- Joins a robot's upper arm to its forearm; holds the elbow and roll drives. 300 a year.
- Datum: elbow axis along y; x rearward, z up.
- Prongs at y = ±47; their crotch is 152 from the axis.
- Elbow reducer: Ø107, seat y = -35.5, ten M5 on Ø96. Its motor: face y = -25.5, pilot Ø50, four M5 on Ø70.
- Support bearing: outside Ø106, 8 wide, outer face y = 45; must float endwise.
- Roll reducer: axis z = 35, seat x = -100, body Ø56 x 24, twelve M3 on Ø64; round it, a seal carrier on four M4, 60 square.
- Roll motor bracket: M4 from below at (-51, ±29), z = -50.
- Bottom lid: z = -75; M4 at (-85, ±30), (52, ±34).
- Hose clips on top: M5 pairs 30 apart across y, at x = -44 and 0.
- Zero marks needed. Peaks: elbow 157 N·m, roll 40 N·m. IP54.

Two drives at right angles need one stiff box, open below for fitting the roll motor. I sand-cast it in A356 round a single core, with 5 mm walls (4.7 at the sides, 3.7 where these step in below and behind the hub), then machine five sides and paint it.

The sides lie at y = ±45, 2 mm from the prongs. A 10 mm wall separates elbow reducer and motor. Both pilots in it are bored from the near side in one setting, so shaft and reducer stay in line. The far bearing's bore is 0.3 mm deeper than the bearing, which lets it float.

The roll reducer bolts to a 12 mm front wall, thick enough for its threads and those of the seal carrier. Ears inside carry the bracket, and corner blocks take the lid's screws. Raised pads on top hold the hose clips without piercing the wall. Small lugs on both sides serve as zero marks, backed by bosses for their M4 threads.

The model, in FreeCAD:

```python
"""Elbow housing."""

import math
import FreeCAD as App
import Part
from FreeCAD import Vector

ELBOW_OFFSET = 35  # elbow axis to the forearm's line
WALL = 5  # cast walls
STOCK = 2  # left on cast faces for machining
DRAFT = 1.2  # degrees
LEAD = 0.5  # lead-in chamfers
PITCH = {3: 0.5, 4: 0.7, 5: 0.8, 6: 1, 8: 1.25, 10: 1.5, 12: 1.5}
CENTRE = [(0, 0)]
FIT = 0.02
FLOAT = 0.3
ZERO_MARK = (2, 0.8)  # a witness dimple: diameter, depth


def circle_of(pcd, count, start=0.0, about=(0, 0)):
    """Spots evenly spaced on a bolt circle."""
    turns = [math.radians(start + 360 * k / count) for k in range(count)]
    return [(about[0] + pcd / 2 * math.cos(t), about[1] + pcd / 2 * math.sin(t)) for t in turns]


def corners_of(long, wide, about=(0, 0)):
    """The four corners of a rectangle."""
    return [(about[0] + i * long / 2, about[1] + j * wide / 2) for i, j in ((1, 1), (-1, 1), (-1, -1), (1, -1))]


# An AC servo motor with a 24 V holding brake and an absolute encoder
MOTOR_PILOT, MOTOR_PCD, MOTOR_SCREW, MOTOR_SCREWS = 50, 70, 5, 4
MOTOR_RING = (MOTOR_PILOT + 4, 1.5)  # bore and cord of the O-ring under its flange
MOTOR_GROOVE = (2.1, 1.15)  # for that O-ring, which it squeezes by 23%: wide, deep

# Housed strain wave reducers with their own crossed roller bearings
ELBOW_GEAR_OD, ELBOW_GEAR_PCD, ELBOW_GEAR_SCREWS, ELBOW_GEAR_SCREW = 107, 96, 10, 5
ROLL_GEAR_BODY, ROLL_GEAR_PCD, ROLL_GEAR_SCREWS, ROLL_GEAR_SCREW = 56, 64, 12, 3

ELBOW_BEARING = (90, 106, 8)
PAD_HOLES, PAD_THREAD = 30, 5
ELBOW_R, ELBOW_HALF, ELBOW_REAR, ELBOW_CHIN, ELBOW_BOTTOM = 76, 45, 66, -96, -75
SNOUT_X = -100
BAND = (78, 82)  # the seal carrier round the roll reducer: wide, high
ELBOW_ROWS = [(0, 0), (9, 0.25), (18, 0.7), (32, 2.4), (41, 5), (ELBOW_HALF, 8)]  # y, fall of the top and the back
ELBOW_PADS, ELBOW_PAD, ELBOW_PAD_TOP = (-44, 0), (20, 56), 80
ELBOW_PAD_SPOTS = [(x, y) for x in ELBOW_PADS for y in (-PAD_HOLES / 2, PAD_HOLES / 2)]
ELBOW_LUGS, ELBOW_LUG_FACE = [(-2, 71), (31, 63)], 37
ELBOW_LUG_BOSS = 13  # inside the wall, behind each lug
ELBOW_CREASE = 1  # behind and below the round hub the sides lie this much lower
ELBOW_LID_SPOTS = [(-85, -30), (-85, 30), (52, -34), (52, 34)]
ELBOW_SEAT, ELBOW_MOTOR_Y, SNOUT_WALL = -35.5, -25.5, 12
ROLL = (0, ELBOW_OFFSET)
BAND_SPOTS = corners_of(60, 60, ROLL)
ROLL_MOTOR_X = -47
BRACKET_T = 8
BRACKET_Z = -50
BRACKET_HOLES = 58
BRACKET = (42, 70)
BRACKET_SPOTS = circle_of(BRACKET_HOLES, 2, 90, (ROLL_MOTOR_X - BRACKET_T / 2, 0))


class Side:
    """A side from which a tool or a screw comes. A spot is the two other coordinates, in x, y, z order; a level is the coordinate along it."""

    def __init__(self, axis, sign):
        self.axis = axis
        self.sign = sign

    @property
    def way(self):
        return self.at((0, 0), self.sign)

    def at(self, spot, level):
        return Vector(*spot[:self.axis], level, *spot[self.axis:])


REAR, FRONT, FAR, NEAR, TOP, BOTTOM = (Side(axis, sign) for axis in range(3) for sign in (1, -1))


def turned(profile, side, spot, level):
    """A solid of revolution from (radius, height) corners, the heights measured from a level towards the side."""
    base, way = side.at(spot, level), side.way
    out = Vector(1, 0, 0) if side.axis == 2 else Vector(0, 0, -1)
    points = [base + out * r + way * h for r, h in profile]
    return Part.Face(Part.makePolygon(points + points[:1])).revolve(base, way, 360)


def rod(side, spot, d, start, end, end_d=None):
    """A cylinder, or a cone if end_d differs, between two levels."""
    length = side.sign * (end - start)
    return turned([(0, 0), (d / 2, 0), ((end_d or d) / 2, length), (0, length)], side, spot, start)


def prism(side, spots, start, end, radius=0):
    """A polygon with rounded corners, drawn out between two levels."""
    points = [side.at(spot, start) for spot in spots]
    solid = Part.Face(Part.makePolygon(points + points[:1])).extrude(side.at((0, 0), end - start))
    if radius:
        corners = [e for e in solid.Edges if abs(e.tangentAt(e.FirstParameter).dot(side.way)) > 0.9]
        solid = one(solid.makeFillet(radius, corners))
    return solid


def span(a0, a1, b0, b1):
    """The corners of a rectangle from a0 to a1 and b0 to b1."""
    return [(a0, b0), (a1, b0), (a1, b1), (a0, b1)]


def block(x0, x1, y0, y1, z0, z1):
    return prism(TOP, span(x0, x1, y0, y1), z0, z1)


def slope(depth, degrees=DRAFT):
    return abs(depth) * math.tan(math.radians(degrees))


def eased(rows, count):
    """Rows at even steps, on curves that pass through the given rows and never overshoot them."""
    steps = [math.hypot(b[0] - a[0], max(abs(v - u) for u, v in zip(a[1:], b[1:]))) for a, b in zip(rows, rows[1:])]
    rates = [[(v - u) / h for u, v in zip(a, b)] for a, b, h in zip(rows, rows[1:], steps)]
    slopes = [rates[0], *([2 * p * q / (p + q) if p * q > 0 else 0 for p, q in zip(a, b)] for a, b in zip(rates, rates[1:])), rates[-1]]
    out = []
    for i in range(count):
        s, k = i * sum(steps) / (count - 1), 0
        while k < len(steps) - 1 and s > steps[k]:
            s, k = s - steps[k], k + 1
        t, h = s / steps[k], steps[k]
        out.append([(1 + 2 * t) * (1 - t) ** 2 * a + t * (1 - t) ** 2 * h * p + t * t * (3 - 2 * t) * b + t * t * (t - 1) * h * q
                    for a, b, p, q in zip(rows[k], rows[k + 1], slopes[k], slopes[k + 1])])
    return out


def one(shape):
    """The solid that a boolean leaves."""
    return max(shape.Solids, key=lambda solid: solid.Volume)


def faced(side, level, area, height=STOCK + 1.5, radius=0):
    """A flat at a level, cleared over a rectangle (a0, a1, b0, b1) to a height above it; also a pocket or a window."""
    return [prism(side, span(*area), level, level + side.sign * height, radius)]


def bored(side, spots, d, face, floor, fit=False, over=1):
    """A round flat-bottomed seat from a face down to a floor. fit: H7, with a lead-in."""
    r, deep, lead = d / 2, abs(face - floor), LEAD * fit
    mouth = [(r, -lead), (r + lead, 0)] if lead else []
    profile = [(0, -deep), (r, -deep), *mouth, (r + lead, over), (0, over)]
    return [turned(profile, side, spot, face) for spot in spots]


def lead_in(side, spots, d, face):
    """The chamfer at the mouth of a bore that is cut from the other side."""
    return [rod(side, spot, d - 2, face - side.sign * (LEAD + 1), face, d + 2 * LEAD) for spot in spots]


def grooved(side, spot, d, face, width, depth):
    """A ring groove in a face, by its mean diameter."""
    return [turned(span((d - width) / 2, (d + width) / 2, -depth, 1), side, spot, face)]


def drilled(side, spots, d, face, depth, over=1):
    """Holes from a face, full size to a depth, ending in the drill's point."""
    r = d / 2
    profile = [(0, -depth - slope(r, 20)), (r, -depth), (r, over), (0, over)]
    return [turned(profile, side, spot, face) for spot in spots]


def tapped(side, spots, m, face, depth, over=1):
    """Metric coarse threads from a face to a depth, drilled three pitches further."""
    r, core, deep = m / 2, (m - PITCH[m]) / 2, depth + 3 * PITCH[m]
    profile = [(0, -deep - slope(core, 20)), (core, -deep), (core, -depth), (r, -depth), (r, over), (0, over)]
    return [turned(profile, side, spot, face) for spot in spots]


def tapped_through(side, spots, m, face, thickness):
    """Threads through a wall; the tap goes two pitches past it."""
    return tapped(side, spots, m, face, thickness + 2 * PITCH[m])


def machined(blank, seats, holes):
    """What is left of a blank: flats and seats in turn, then the holes."""
    for cutters in seats:
        blank = one(blank.cut(cutters))
    return one(blank.cut([cutter for cutters in holes for cutter in cutters]))


def casting(skin, core, seats, holes):
    """A hollow casting: its skin, less its core, machined."""
    return machined(one(skin.cut(core)), seats, holes).removeSplitter()


def elbow_outline(y, fall, wall):
    """The elbow housing from the side: a round back, a straight top that runs out to the roll joint, a flat bottom."""
    r, draft = ELBOW_R - fall - wall, slope(y) + wall
    snout, top, lip = SNOUT_X - STOCK + wall, ELBOW_OFFSET + BAND[1] / 2 + 1 - 0.8 * fall - wall, ELBOW_OFFSET - BAND[1] / 2 - 1 + draft
    arc = [Vector(r * math.cos(math.radians(t)), y, r * math.sin(math.radians(t))) for t in (90, 40, -10)]
    bottom = ELBOW_BOTTOM - STOCK - 2 * wall
    rear = ELBOW_REAR - 0.6 * fall - wall
    corners = [arc[2], Vector(rear, y, -42), Vector(rear, y, bottom), Vector(ELBOW_CHIN + draft, y, bottom),
               Vector(ELBOW_CHIN + draft, y, lip - 3), Vector(snout, y, lip), Vector(snout, y, top), arc[0]]
    return Part.Wire([Part.Arc(*arc).toShape()] + Part.makePolygon(corners).Edges)


def elbow_body(wall=0.0):
    """The elbow housing, narrowing to the band, or the room inside it."""
    half = Part.makeLoft([elbow_outline(y, fall, wall) for y, fall in eased(ELBOW_ROWS, 9)], True, False, False, 8)
    edge = [(-120, BAND[0] / 2 - 2.7 - wall), (-56, ELBOW_HALF + 0.8 - 1.1 * wall), (100, ELBOW_HALF + 0.8 - 1.1 * wall)]
    half = one(half.common(prism(TOP, [(-120, -1), *edge, (100, -1)], -120, 120)))
    return one(half.fuse(half.mirror(Vector(0, 0, 0), Vector(0, 1, 0))))


def elbow_skin():
    skin = elbow_body()
    for side in (NEAR, FAR):
        low, high = side.sign * (ELBOW_HALF - ELBOW_CREASE), side.sign * (ELBOW_HALF + 2)
        corner = prism(side, span(ELBOW_R / 4, ELBOW_R, ELBOW_BOTTOM - 10, -ELBOW_R / 3), low, high)
        skin = one(skin.cut(one(corner.cut(rod(side, (0, 0), 2 * ELBOW_R, low, high, 2 * ELBOW_R - 6)))))
    for x in ELBOW_PADS:
        ellipse = Part.Ellipse(Vector(x, ELBOW_PAD[1] / 2, 69), Vector(x + ELBOW_PAD[0] / 2, 0, 69), Vector(x, 0, 69))
        oblong = Part.Face(Part.Wire([ellipse.toShape()])).extrude(Vector(0, 0, ELBOW_PAD_TOP + STOCK - 69))
        skin = one(skin.fuse(oblong))
    for spot in ELBOW_LUGS:
        for side in (NEAR, FAR):
            skin = one(skin.fuse(rod(side, spot, 14, 0, side.sign * (ELBOW_LUG_FACE + STOCK), 12)))
    return one(skin.cut(rod(NEAR, (0, 0), ELBOW_GEAR_OD - 2 * STOCK - 2, ELBOW_SEAT - STOCK, -ELBOW_HALF - 3, ELBOW_GEAR_OD - 2 * STOCK)))


def less(room, *solids):
    """A room less the bosses and walls that stand in it."""
    for solid in solids:
        room = one(room.cut(solid))
    return room


def more(room, *solids):
    """A room and the openings that lead out of it."""
    for solid in solids:
        room = one(room.fuse(solid))
    return room


def rods(side, spots, d, start, end):
    return [rod(side, spot, d, start, end) for spot in spots]


def about(spot, long, wide):
    """The rectangle of that size about a spot."""
    return spot[0] - long / 2, spot[0] + long / 2, spot[1] - wide / 2, spot[1] + wide / 2


def elbow_core():
    ears = [block(x - 7, x + 7, y - math.copysign(5.5, y), math.copysign(50, y), BRACKET_Z - STOCK, BRACKET_Z + 13) for x, y in BRACKET_SPOTS]
    room = less(elbow_body(WALL), block(-120, SNOUT_X + SNOUT_WALL, -60, 60, -4, 90), *ears,
                rod(NEAR, (0, 0), ELBOW_GEAR_OD + 10, ELBOW_MOTOR_Y + STOCK, -60),  # wall between motor and reducer
                rod(FAR, (0, 0), ELBOW_BEARING[1] + 12, ELBOW_HALF - ELBOW_BEARING[2] - 4, 60),  # bearing ring
                *[prism(TOP, corners_of(26, 26, (x + math.copysign(6, x), y + math.copysign(6, y))), ELBOW_BOTTOM - 20, ELBOW_BOTTOM + 14, 5) for x, y in ELBOW_LID_SPOTS],
                *rods(TOP, ELBOW_PAD_SPOTS, 11, ELBOW_PAD_TOP - 12, 90), *rods(FAR, ELBOW_LUGS, ELBOW_LUG_BOSS, 27, 50), *rods(NEAR, ELBOW_LUGS, ELBOW_LUG_BOSS, -27, -50))
    return more(room, rod(NEAR, (0, 0), MOTOR_PILOT - 2 * STOCK, -15, -ELBOW_HALF), rod(FAR, (0, 0), ELBOW_BEARING[1] - 6, 20, ELBOW_HALF + 2),
                rod(FRONT, ROLL, ROLL_GEAR_BODY - 2 * STOCK, -80, SNOUT_X - 5))


ELBOW_SEATS = [
    # reducer pilot
    bored(NEAR, CENTRE, ELBOW_GEAR_OD, -ELBOW_HALF, ELBOW_SEAT, True),
    # motor pilot
    bored(NEAR, CENTRE, MOTOR_PILOT, ELBOW_SEAT, ELBOW_MOTOR_Y + 1, True, 0.5),
    # zero marks
    *[bored(side, ELBOW_LUGS, 7, side.sign * ELBOW_HALF, side.sign * ELBOW_LUG_FACE) for side in (NEAR, FAR)],
    # the bore in which the support bearing floats
    bored(FAR, CENTRE, ELBOW_BEARING[1] + FIT, ELBOW_HALF, ELBOW_HALF - ELBOW_BEARING[2] - FLOAT, True),
    # motor seat, with its O-ring groove
    bored(FAR, CENTRE, 84, ELBOW_MOTOR_Y + STOCK, ELBOW_MOTOR_Y),
    lead_in(FAR, CENTRE, MOTOR_PILOT, ELBOW_MOTOR_Y),
    grooved(FAR, (0, 0), sum(MOTOR_RING), ELBOW_MOTOR_Y, *MOTOR_GROOVE),
    # roll reducer seat and bore
    faced(FRONT, SNOUT_X, about(ROLL, BAND[0] + 6, BAND[1] + 6)),
    bored(FRONT, [ROLL], ROLL_GEAR_BODY, SNOUT_X, SNOUT_X + SNOUT_WALL + 1, True),
    # lid face
    faced(BOTTOM, ELBOW_BOTTOM, (ELBOW_CHIN - 3, ELBOW_REAR + 3, -ELBOW_HALF - 3, ELBOW_HALF + 3)),
    # bracket seats
    faced(BOTTOM, BRACKET_Z, about((BRACKET_SPOTS[0][0], 0), 20, BRACKET[1] + 6), STOCK + 1, 4),
    # accessory pads
    *[faced(TOP, ELBOW_PAD_TOP, about((x, 0), ELBOW_PAD[0] + 4, ELBOW_PAD[1] + 4), STOCK + 1) for x in ELBOW_PADS]]

ELBOW_HOLES = [
    # motor
    tapped_through(NEAR, circle_of(MOTOR_PCD, MOTOR_SCREWS, 45), MOTOR_SCREW, ELBOW_SEAT, ELBOW_MOTOR_Y - ELBOW_SEAT),
    # reducer
    tapped_through(NEAR, circle_of(ELBOW_GEAR_PCD, ELBOW_GEAR_SCREWS), ELBOW_GEAR_SCREW, ELBOW_SEAT, ELBOW_MOTOR_Y - ELBOW_SEAT + STOCK),
    # zero marks
    *[tapped(side, ELBOW_LUGS, 4, side.sign * ELBOW_LUG_FACE, 4) for side in (NEAR, FAR)],
    # roll reducer
    tapped(FRONT, circle_of(ROLL_GEAR_PCD, ROLL_GEAR_SCREWS, 0, ROLL), ROLL_GEAR_SCREW, SNOUT_X, 6.5),
    # band
    tapped(FRONT, BAND_SPOTS, 4, SNOUT_X, 7.5),
    # lid
    tapped(BOTTOM, ELBOW_LID_SPOTS, 4, ELBOW_BOTTOM, 9),
    # bracket
    tapped(BOTTOM, BRACKET_SPOTS, 4, BRACKET_Z, 8.5),
    # One of a joint's two marks. In line they give the motor's turn at the joint's zero, and its absolute encoder gives the rest.
    drilled(TOP, [(SNOUT_X + 5, 0)], ZERO_MARK[0], ELBOW_OFFSET + BAND[1] / 2 + 1, ZERO_MARK[1]),
    # accessory pads
    tapped(TOP, ELBOW_PAD_SPOTS, PAD_THREAD, ELBOW_PAD_TOP, 6)]


def make_elbow_housing():
    return casting(elbow_skin(), elbow_core(), ELBOW_SEATS, ELBOW_HOLES)


result = make_elbow_housing()
Part.show(result)
```
